- In a robot vacuum the clean air leaves the dust bin through a hole in its underside and enters the blower below. This part stops the blower drawing air from inside the body instead.
- Blower: flat top with a round inlet 32 mm across. Guard bars cross the inlet, stand 2 mm above the top and reach out to radius 17.2.
- Bin: flat underside 2.7 mm above the blower's top, with a 32 mm hole on the same axis.
- Round both: an opening 50 mm across in the body shell, which the part must not touch.
- Upward push on the bin: 2 N at most.
- The bin is lifted out often; the part stays behind.
- Yearly quantity 50,000.

The guard bars set the bore. They reach radius 17.2 mm, and a ring lying on them would not seal, so the bore is 36 mm and clears them by 0.8.

Outside, 44 mm leaves 3 mm to the shell's opening, enough for a ring stuck on slightly off centre. That makes the ring 4 mm wide, on flat faces on both sides.

It is die-cut from soft self-adhesive polyurethane foam, 4 mm thick. In the 2.7 mm gap it is squeezed by 1.3 mm, about a third, which lets it follow a bin that sits slightly tilted.

The area is π/4 × (44² - 36²) = 503 mm². At 3.5 kPa the ring pushes up with 1.8 N, just under the limit. A firmer foam would need a narrower ring.

CAD program (CadQuery, mm):

```python
"""Blower seal."""

import cadquery as cq

SEAL_T = 4
SEAL_W = 4
INLET_D = 32


def make_blower_seal():
    return (
        cq.Workplane("XY")
        .circle((INLET_D + 4 + 2 * SEAL_W) / 2)
        .circle((INLET_D + 4) / 2)
        .extrude(SEAL_T)
    )


result = make_blower_seal()
```
